- One half of a road wheel; two identical halves sit back to back. 960 a year.
- Datum: the plane where they meet, and the wheel's axis.
- Hub spigot: 74.94 mm. Four M10 hexagon bolts on a 146 mm circle clamp both halves to a flange 168 mm across; the outer bolt heads bear at 11 mm.
- A rubber tyre, 230 mm inside, 270 mm outside, covers 20 to 70 mm from the datum.
- Track guide horns, 24 mm wide and 40 mm high, pass between the two tyres.
- Other rollers stand 83 mm from the datum.
- Wheel load: 1.0 kN steady, 2.6 kN in a bump, which a stone may put on one half.
- Works in mud and gravel.

At 960 a year, a sand-casting pattern pays, and A356 fills a dished shape that would waste most of a milled blank. The back, bore, rim, bolt pockets and the outer face of the middle are machined; on the inner half that face seats on the flange.

The dish makes room for the horns. The middle lies on the datum, then the wall moves outward to a rim from 20 to 70 mm. Two halves leave 40 mm between their rims, 8 mm each side of a horn. At the horn's tip, 95 mm from the axis, this narrows to about 2.6 mm.

The middle is 16 mm thick and 11 mm under the bolt heads, which sit in 26 mm pockets wide enough for a 16 mm socket. These reach 86 mm from the axis, 2 mm past the start of the dish, and leave about 4.8 mm of wall there against 5 mm in the dish. Pockets of 30 mm would reach 88 mm and leave only about 3.1 mm, so about 40% of the dish's bending strength. The rim tapers from 11 mm at its root to 9 mm at its free edge, with a 6 mm radius where it joins the dish. Being identical, the halves need one pattern. Four 9 mm holes lie between the bolts.

The model, in CadQuery:

```python
"""Wheel disc."""

import cadquery as cq

CLEAR = {3: 3.4, 4: 4.5, 5: 5.5, 6: 6.6, 8: 9, 10: 11, 12: 13.5, 16: 17.5}
LEAD_IN = 0.8
RIM_D, RIM_FROM, RIM_TO, DISC_T, WHEEL_PILOT, WHEEL_PCD, BOLT_POCKET_D, BOLT_POCKET_H = 230, 20, 70, 16, 75, 146, 26, 5

r, rim = WHEEL_PILOT / 2, RIM_D / 2

disc = (
    cq.Workplane("XZ")
    .polyline([
        (r + LEAD_IN, 0),
        (rim - 31, 0),
        (rim - 21, RIM_FROM - 6),
        (rim - 11, RIM_FROM),
        (rim, RIM_FROM),
        (rim, RIM_TO),
        (rim - 9, RIM_TO),
        (rim - 11, RIM_FROM + 12),
        (rim - 26, DISC_T),
        (r + LEAD_IN, DISC_T),
        (r, DISC_T - LEAD_IN),
        (r, LEAD_IN),
    ])
    .close()
    .revolve(360, (0, 0, 0), (0, 1, 0))
    .edges(cq.selectors.NearestToPointSelector((0, 0, RIM_FROM + 12)))
    .fillet(6)
)

disc = (
    disc.copyWorkplane(cq.Workplane("XY", origin=(0, 0, DISC_T)))
    .polarArray(WHEEL_PCD / 2, 0, 360, 4)
    .cboreHole(CLEAR[10], BOLT_POCKET_D, BOLT_POCKET_H, DISC_T)
)

disc = (
    disc.copyWorkplane(cq.Workplane("XY", origin=(0, 0, DISC_T)))
    .polarArray(WHEEL_PCD / 2, 45, 360, 4)
    .hole(9, DISC_T)
)

result = disc
```
